We need a lid for the front top of a small camera drone, over its satellite receiver and flight board. Measure x from the centreline, y aft and z up from the ground.

It sits on a level rim at z 47.5, whose half width grows from 23 at the nose to 28.5 from y -45 aft, and rounds in to 27.6 over the last 3 mm. In front it meets a curved brow of radius 168.5 about (0, 93.6). Behind, the battery's lid begins at y -15.8 with its crown at z 57.3; its shoulders slope from x ±19, z 56.3 to x ±23.2, z 52.3, and its half width is 23.3. The two should look like one surface. Four posts with pilot holes for 1.7 mm screws stand at (±20, -60) and (±20.5, -25). The rear two reach z 47.5. The front two end at 46.2, under a shelf of the nose hood that fills the height up to the rim and has 1.9 mm holes for the screws.

The receiver's patch, 15 mm square about (0, -55), reaches z 50.6 and must hear satellites through the lid. Loads are only those of handling. 30,000 a year.

The lid has to pass satellite signals, so metal and carbon fibre are out. I mould it in PC-ABS, which gives a clean outer skin, with a 1.2 mm wall.

The crown rises smoothly from about 52.5 at the nose to 57.3 at the rear, level with the battery's lid. The gap there is 0.1 mm at the rim, and draft opens it to about 0.5 at the crown. Over the receiver that leaves more than 2 mm of air. The front edge is cut to an arc of 168.3 about the brow's centre, so the gap stays even across the nose.

If the rear corners ran in only to a half width of 24.5 and the shoulders went straight on, this lid would end 1.2 mm wider than the battery's on each side and, at x ±22, nearly 2 mm higher, and the two wouldn't look like one surface. From y -21 aft the corners therefore run in to 23.3, and two flat facets on each side bring the shoulder down to the battery lid's section, within 0.3 mm. The wall stays 1.2 mm thick behind them. The rim's corners stay bare there, as they do beside the battery's lid.

At each post a boss comes down from the skin to the rim's level. A 3.6 mm well takes the screw's head below the surface, and its seat is 1.2 mm thick with a 1.9 mm hole. The screws therefore pull straight on the posts, in front through the hood's shelf, and don't bend the crown. Everything draws upward or downward, so the mould parts at the rim and needs no slides.

The part in build123d (millimetres):

```python
"""Top cover."""

import math
from functools import cache
from build123d import *

WALL, DRAFT, SEAM = 1.2, 0.7, 0.1
CLEAR = 1.9
WELL = 3.6
TOP_SEAM = 47.5
HOOD_WALL = 1.4
NOSE_Y, NOSE_R = -76.4, 170
TOP_COVER = [(-77, 22.3, 48.3, 12.5, 52.2), (-69, 23.8, 48.6, 14.5, 53.8), (-61, 26.3, 49.3, 17, 55.2), (-53, 27.9, 50.2, 19, 56.3), (-45, 28.5, 50.8, 20, 57), (-30, 28.5, 51, 20.5, 57.3), (-15, 28.5, 51, 20.5, 57.3)]
LID_Y = (-15.8, 54.7)
COVER_SCREWS, COVER_SEAT = [(20, -60), (20.5, -25)], 48.7
REAR_FACETS = [((23.2, 52.3), (4, 3, 4.2)), ((18.87, 56), (4, 3, 9.2))]  # on the rear shoulders: a point (x, z) of the battery lid's section, and the way each faces
ACROSS = Plane.XZ


def outline(points, z=0, at=Plane.XY):
    """A closed wire through corners (x, y) or (x, y, radius)."""
    spots, corners, edges = [Vector(*p[:2], z) for p in points], [], []
    for k, (spot, point) in enumerate(zip(spots, points)):
        back, on = spots[k - 1] - spot, spots[(k + 1) % len(spots)] - spot
        if len(point) == 2 or not point[2]:
            corners.append([spot])
            continue
        half = math.radians(back.get_angle(on)) / 2
        reach = min(point[2] / math.tan(half), 0.49 * back.length, 0.49 * on.length)
        back, on = back.normalized(), on.normalized()
        corners.append([spot + back * reach, spot + (back + on).normalized() * reach * (1 - math.sin(half)) / math.cos(half), spot + on * reach])
    for corner, following in zip(corners, corners[1:] + corners[:1]):
        edges += [Edge.make_three_point_arc(*corner)] if len(corner) == 3 else []
        edges.append(Edge.make_line(corner[-1], following[0]))
    return at * Wire(edges)


def inset(points, by):
    """The corners of an outline that lies so far inside the given one."""
    spots, moved = [Vector(*p[:2]) for p in points], []
    sense = math.copysign(1, sum(a.cross(b).Z for a, b in zip(spots, spots[1:] + spots[:1])))
    for k, (spot, point) in enumerate(zip(spots, points)):
        a, b = (spot - spots[k - 1]).normalized(), (spots[(k + 1) % len(spots)] - spot).normalized()
        to = spot + Vector(-a.Y - b.Y, a.X + b.X) * (sense * by / (1 + a.dot(b)))
        radius = max(point[2] - by * sense * math.copysign(1, a.cross(b).Z), 0.3) if len(point) > 2 and point[2] else 0
        moved.append((to.X, to.Y, radius))
    return moved


def flipped(points):
    return [(-p[0], *p[1:]) for p in points]


def whole(half):
    """A half outline with its mirror image."""
    return [*half, *flipped([p for p in half[::-1] if p[0]])]


def stack(*levels, at=Plane.XY, ruled=True):
    """A loft through levels (height, corners)."""
    return Solid.make_loft([outline(points, z, at) for z, points in levels], ruled)


def rise(length, angle=DRAFT):
    return abs(length) * math.tan(math.radians(angle))


def prism(points, root, tip, draft=0, at=Plane.XY):
    """An outline drawn from root to tip, narrowing by its draft."""
    if draft:
        return stack((root, points), (tip, inset(points, rise(tip - root, draft))), at=at)
    return Solid.extrude(Face(outline(points, root, at)), at.z_dir * (tip - root))


def turned(profile, at=Plane.XY):
    """Corners (r, z) turned about the plane's normal."""
    return at * Solid.revolve(Face(outline(profile, at=Plane.XZ)), 360, Axis.Z)


def post(x, y, root, tip, d, draft=DRAFT, at=Plane.XY):
    """A round boss or core pin, d across at its tip."""
    return turned([(0, root), (d / 2 + rise(tip - root, draft), root), (d / 2, tip), (0, tip)], at.moved(Location()).shift_origin(at.from_local_coords((x, y, 0))))


def pin(x, y, z0, z1, d, at=Plane.XY):
    return post(x, y, z0, z1, d, 0, at)


def both(*solids):
    """Features of the left side, with those of the right."""
    return [s for solid in solids for s in (solid, solid.mirror(Plane.YZ))]


def common(solid, *others):
    """What the solids have in common."""
    for other in others:
        solid = Compound(solid.intersect(other).solids())
    return solid


def cut(*tools):
    add([solid for tool in tools for solid in tool.solids()], mode=Mode.SUBTRACT)


def join(*features):
    add([solid for feature in features for solid in feature.solids()])


def behind_nose(by=0):
    """All that lies behind the nose's curved face."""
    return turned([(0, 0), (NOSE_R - by, 0), (NOSE_R - by, 70), (0, 70)], Plane((0, NOSE_Y + NOSE_R, 0), x_dir=(0, 1, 0), z_dir=(0, 0, 1)))


def canopy(rows, wall=0, smooth=False):
    """A stretch of the crowned top, or the room under it."""
    sections = [(-y, inset(whole([(w + 0.15, 41), (w - 0.1, knee, 2), (crown, top - 1, 5), (0, top + 0.2, 90)]), wall)) for y, w, knee, crown, top in rows]
    return stack(*sections, at=ACROSS, ruled=not smooth)


def under_facets(wall=0):
    """All that lies under the rear shoulders' facets, or so far inside them."""
    planes = [Plane((x, LID_Y[0] - SEAM, z), x_dir=(-facing[2], 0, facing[0]), z_dir=facing) for (x, z), facing in REAR_FACETS]
    return both(*[prism(whole([(90, -90), (90, 90)]), -wall, -90, at=plane) for plane in planes])


def top_cover_solid(wall=0):
    plan = whole([(40, -90), (40, -32.3), (23.3, LID_Y[0] - SEAM)])  # the rear corners run in from y -21 to the battery lid's width
    ends = prism(plan, TOP_SEAM, 60, 1.5) if not wall else prism(inset(plan, wall), TOP_SEAM - 1, 60, 1.5)
    return common(canopy(TOP_COVER, wall, True), ends, *under_facets(wall))


def screw_well(x, y, seat, top=60):
    """The room for a screw's head, and the hole below it."""
    return [post(x, y, top, seat, WELL), pin(x, y, seat - 4, seat + 1, CLEAR)]


@cache
def make_top_cover():
    with BuildPart() as cover:
        add(top_cover_solid())
        cut(top_cover_solid(WALL))
        within = top_cover_solid(WALL / 2)
        join(*both(*[common(post(x, y, 58, TOP_SEAM, WELL + 2), within) for x, y in COVER_SCREWS]))
        cut(*both(*[tool for x, y in COVER_SCREWS for tool in screw_well(x, y, COVER_SEAT)]))
        add(behind_nose(HOOD_WALL + 0.3), mode=Mode.INTERSECT)
    return cover.part


result = make_top_cover()
```
